Needed: 2,000 a year of the pressure body for a miniature gripper, as light as practical. Depths run from the centre of its top face, x along the jaws' travel.

- Piston: 10.9 mm diameter, 4.6 mm long, 3 mm stroke, stopping on this part. Its 0.8 mm foot is narrower. The O-ring needs an 11 mm bore and reaches up to depth 4.45.
- Sealing flange: rim 12.15 × 2.3 mm with an O-ring; 9 mm nose down to depth 3.3.
- Housing on top: 26 × 18 mm; M2×12 screws at (−6.9, 6.5) and (6.9, −6.5), entering it by 2.1 mm; 2 mm dowels at (3, 7.3) and (−2.5, −7.3), held here 3 mm deep.
- Air: 2 to 8 bar through two M3 fittings with 3 mm studs on the +x face.
- Switch clamp: M3 screw on the −x face at depth 2.4, entering 3.6 mm.
- Machine plate below: two M3 screws at x ±9; 8 H7 centring.

Low mass and a hard sliding bore lead to 7075 aluminium, milled and hard anodised.

The bore is blind, with no rear cover to seal. Its depth is 3.3 + 3 + 4.6 = 10.9 mm. In a 13.5 mm block that leaves 2.6 mm of floor, or 1.1 mm over the centring recess. At 8 bar a clamped 8 mm disc of that thickness sees about 8 MPa.

The flange's seat is 2.35 mm deep, 0.05 mm more than the rim, so the housing closes on the block itself.

The ports are set diagonally to give the fittings room. From each, a 1 mm duct runs into the bore. The lower one opens beside the piston's foot. The upper one ends in an 11.6 mm relief, 3.8 mm deep with a lead-in below it, so the piston's ring never crosses the duct's edge. Sloped mouths lead both O-rings in.

The part in FreeCAD (millimetres):

```python
"""Cylinder block."""

import FreeCAD as App
import Part
from FreeCAD import Vector
from math import radians, tan

BODY_W, BODY_D = 26, 18
BLOCK_H = 13.5
BLOCK_CORNER = 0.9
EDGE_BREAK, LEAD_IN = 0.2, 0.3
RAMP_ANGLE = 30  # of the lead-ins that the two O-rings pass, to the bore's axis
RAMP_L = LEAD_IN / tan(radians(RAMP_ANGLE))
STROKE = 3  # of the piston, and of each jaw
M2, M3 = 2, 3
TAP_DRILL = {M2: 1.6, M3: 2.5}
POINT_ANGLE, THREAD_SINK = 140, 0.1  # a blind thread's depth is that of the tap's tip, whose lead is two pitches long
BORE = 11
FOOT_H = 0.8
SKIRT_H = 3.4
HUB_H = 0.4
PISTON_H = FOOT_H + SKIRT_H + HUB_H
COLLAR_T = 0.5
GLAND_W = 2.1
FLANGE_SEAT, FLANGE_PLAY, RIM_H = 12.2, 0.05, 2.3  # the seat is deeper by the play, so that the two blocks close on each other
LIP_T = 0.7
RELIEF_BORE, RELIEF_BORE_DEPTH = BORE + 2 * LEAD_IN, 3.8  # the opening duct ends here, where the piston seal passes clear of its edge
FLANGE_DEPTH, GLAND_DEPTH = RIM_H + FLANGE_PLAY, COLLAR_T + GLAND_W
FLANGE_T = GLAND_DEPTH + LIP_T
BORE_DEPTH = FLANGE_T + STROKE + PISTON_H
CLOSE_PORT, OPEN_PORT = (4.4, -10), (-2.9, -2.5)
PORT_THREAD, PORT_DEPTH = 4.5, 5.3
DUCTS, DUCT_D, DUCT_DEPTH = [(3.9, -10.3), (-2.7, -3.15)], 1, 10.5  # from the +X face
BODY_SCREW_AT, BODY_SCREW_L, BODY_SCREW_GRIP = (-6.9, 6.5), 12, 2.1
M2_CLEARANCE, M2_COUNTERBORE = 2.2, 4
DOWELS, DOWEL_D, DOWEL_L, DOWEL_OUT = [(3, 7.3), (-2.5, -7.3)], 2, 5, 2
DOWEL_PRESS = DOWEL_D - 0.01
DOWEL_PILOT = 1.8
REAMER_ROOM = 0.5
BODY_SCREW_Z, DOWEL_IN = BODY_SCREW_GRIP - BODY_SCREW_L, DOWEL_L - DOWEL_OUT
BASE_PITCH, BASE_THREAD, BASE_DRILL, CENTRING_D, CENTRING_DEPTH = 18, 5.5, 6.5, 8, 1.5
CLAMP_Z = -2.4
CLAMP_THREAD = 5.2
CLAMP_DRILL = 6
PORT_FACE = App.Placement(Vector(BODY_W / 2, 0, 0),
                          App.Rotation(Vector(0, 1, 0), Vector(0, 0, 1), Vector(1, 0, 0), "ZXY"))
SENSOR_FACE = App.Placement(Vector(-BODY_W / 2, 0, 0),
                            App.Rotation(Vector(0, -1, 0), Vector(0, 0, 1), Vector(-1, 0, 0), "ZXY"))
BASE_FACE = App.Placement(Vector(0, 0, -BLOCK_H), App.Rotation(Vector(1, 0, 0), 180))


def diagonal(x, y):
    return [(x, y), (-x, -y)]


def point_length(d):
    return d / 2 / tan(radians(POINT_ANGLE / 2))


def cylinder(d, depth):
    """A cylinder from z = 0 down."""
    return Part.makeCylinder(d / 2, depth, Vector(0, 0, -depth))


def cone(bottom, top, depth):
    """A cone from z = 0 down, by its radii."""
    return Part.makeCone(bottom, top, depth, Vector(0, 0, -depth))


def placed(shape, face, x, y):
    """The shape at a point of a face, with its z axis out of the face."""
    return shape.transformed((face * App.Placement(Vector(x, y, 0), App.Rotation())).toMatrix())


def drilled(d, depth):
    """A blind hole with its drill point, from z = 0 down."""
    point = cone(0, d / 2, point_length(d)).translated(Vector(0, 0, -depth))
    return cylinder(d, depth).fuse(point)


def threaded(size, thread):
    """A thread with a countersunk mouth, from z = 0 down."""
    return cylinder(size, thread).fuse(cone(size / 2, size / 2 + THREAD_SINK, THREAD_SINK))


def tapped(size, thread, depth):
    """A blind tapped hole with a countersunk mouth, from z = 0 down."""
    return threaded(size, thread).fuse(drilled(TAP_DRILL[size], depth))


def reamed(d, depth):
    """A blind dowel hole with a countersunk mouth, from z = 0 down."""
    hole = drilled(DOWEL_PILOT, depth + REAMER_ROOM)
    hole = hole.fuse(cylinder(d, depth))
    return hole.fuse(cone(d / 2, d / 2 + THREAD_SINK, THREAD_SINK))


def ramp(mouth):
    """A conical lead-in, from its mouth at z = 0 down to a little more than LEAD_IN narrower a side."""
    return cone(mouth / 2 - 1.5 * LEAD_IN, mouth / 2, 1.5 * RAMP_L)


block = Part.makeBox(BODY_W, BODY_D, BLOCK_H, Vector(-BODY_W / 2, -BODY_D / 2, -BLOCK_H))
block = block.makeChamfer(BLOCK_CORNER, [e for e in block.Edges if e.BoundBox.ZLength > BLOCK_H / 2])
block = block.makeChamfer(EDGE_BREAK, [e for e in block.Edges if e.BoundBox.ZLength < 0.01])

# Bore, its relief and the flange's seat, with a lead-in for each seal
block = block.cut(cylinder(BORE, BORE_DEPTH))
block = block.cut(cylinder(RELIEF_BORE, RELIEF_BORE_DEPTH))
block = block.cut(cylinder(FLANGE_SEAT, FLANGE_DEPTH))
block = block.cut(ramp(FLANGE_SEAT + 2 * LEAD_IN))
block = block.cut(ramp(RELIEF_BORE).translated(Vector(0, 0, -RELIEF_BORE_DEPTH)))

# Ports and ducts
for x, y in (CLOSE_PORT, OPEN_PORT):
    block = block.cut(placed(threaded(M3, PORT_THREAD), PORT_FACE, x, y))
    block = block.cut(placed(cylinder(TAP_DRILL[M3], PORT_DEPTH), PORT_FACE, x, y))
for x, y in DUCTS:
    block = block.cut(placed(drilled(DUCT_D, DUCT_DEPTH), PORT_FACE, x, y))
block = block.cut(placed(threaded(M3, CLAMP_THREAD), SENSOR_FACE, 0, CLAMP_Z))
block = block.cut(placed(cylinder(TAP_DRILL[M3], CLAMP_DRILL), SENSOR_FACE, 0, CLAMP_Z))

# Body screws and dowels
for x, y in diagonal(*BODY_SCREW_AT):
    block = block.cut(Part.makeCylinder(M2_CLEARANCE / 2, BLOCK_H + 2, Vector(x, y, -BLOCK_H - 1)))
    block = block.cut(cylinder(M2_COUNTERBORE, BLOCK_H).translated(Vector(x, y, BODY_SCREW_Z)))
for x, y in DOWELS:
    block = block.cut(reamed(DOWEL_PRESS, DOWEL_IN).translated(Vector(x, y, 0)))

# Base mounting
block = block.cut(placed(cylinder(CENTRING_D, CENTRING_DEPTH), BASE_FACE, 0, 0))
block = block.cut(placed(cone(CENTRING_D / 2 - 0.1, CENTRING_D / 2 + LEAD_IN, LEAD_IN + 0.1), BASE_FACE, 0, 0))
for x in (-BASE_PITCH / 2, BASE_PITCH / 2):
    block = block.cut(placed(tapped(M3, BASE_THREAD, BASE_DRILL), BASE_FACE, x, 0))

result = block.removeSplitter()
Part.show(result)
```
